- Job: one of a pair of brackets that hinge a tow pole to the front axle of a hand-towed cart of up to 100 kg, and carry the bar that stops the raised pole.
- Datum: the hinge axis, level and across the cart.
- Axle: 40 mm square steel tube. Its front face is 42 mm behind the hinge, its centre level with it.
- Pole: 25 mm tube with an eye 60 mm long, on a 12 mm pin. It swings between the two brackets, from 3° below level to 60° above.
- Stop bar: 25 × 8 mm section, spanning the pair. With the pole up, it lies flat against the pole's rear side, centred 60 mm from the hinge.
- Load: 100 N on the grips, 1,030 mm out, against the stop. That is 1.7 kN on the bar, half of it per bracket.
- Outdoors, wet grass.
- 300 a year.

The stop load decides the shape, because towing itself pulls far less. I make the lug a flat plate, laser cut from 5 mm S235, so it welds to the steel axle and needs no tool.

Its front edge leans forward and up to a tip about 80 mm above the hinge, and the stop bar is welded between the pair just below that tip. At the axle the plate is 56 mm deep. The 0.86 kN acts about 69 mm from there, so the stress is at most 59 N m / 2,610 mm³ = 23 MPa.

A nose laps 22 mm over the top of the tube. It sets the lug's height for welding and adds weld length. The lower front corner and the tip are rounded to 6 mm, as shins and hands pass here.

The 12 mm hole has a 0.5 mm lead-in for the pin. It is drilled and reamed through both lugs after welding, since the heat would pull two finished holes out of line.

The model, in FreeCAD:

```python
"""Pole lug. About the hinge; it laps over the top of the axle tube."""

import FreeCAD as App
import Part
from FreeCAD import Vector

POLE_LIMIT = 60
LEAD_IN = 0.5
FRONT_TUBE = 40
PLATE_T, THIN_PLATE_T = 8, 5
POLE_D = 25
POLE_PIN = 12
POLE_LUG_REACH, POLE_LUG_R, POLE_LUG_LAP = 42, 14, 22
POLE_STOP_R, POLE_STOP_W = 60, 25  # a bar across the lugs stops the raised pole


def led_in_hole(d, depth):
    """A through bore with a lead-in; the origin lies on the face that it is entered from."""
    bore = Part.makeCylinder(d / 2, depth - LEAD_IN, Vector(0, 0, -depth))
    lead_in = Part.makeCone(d / 2, d / 2 + LEAD_IN, LEAD_IN, Vector(0, 0, -LEAD_IN))
    return bore.fuse(lead_in)


tube_top, raised = FRONT_TUBE / 2, App.Rotation(Vector(0, 0, 1), 180 - POLE_LIMIT)
tip = [raised.multVec(Vector(POLE_STOP_R + POLE_STOP_W / 2 + 5, -POLE_D / 2 - rise, 0)) for rise in (PLATE_T + 5, -5)]
points = [
    Vector(-POLE_LUG_R, -POLE_LUG_R, 0),
    Vector(POLE_LUG_REACH, -POLE_LUG_R, 0),
    Vector(POLE_LUG_REACH, tube_top, 0),
    Vector(POLE_LUG_REACH + POLE_LUG_LAP, tube_top, 0),
    Vector(POLE_LUG_REACH + POLE_LUG_LAP, tube_top + PLATE_T, 0),
    *tip,
]
outline = Part.Face(Part.makePolygon(points + points[:1]))
lug = outline.extrude(Vector(0, 0, THIN_PLATE_T))

# the upright edges at x < 0
corners = [e for e in lug.Edges if abs(e.CenterOfMass.z - THIN_PLATE_T / 2) < 1e-6 and e.CenterOfMass.x < 0]
lug = lug.makeFillet(6, corners)
lug = lug.cut(led_in_hole(POLE_PIN, THIN_PLATE_T).translated(Vector(0, 0, THIN_PLATE_T)))

result = lug
Part.show(result)
```
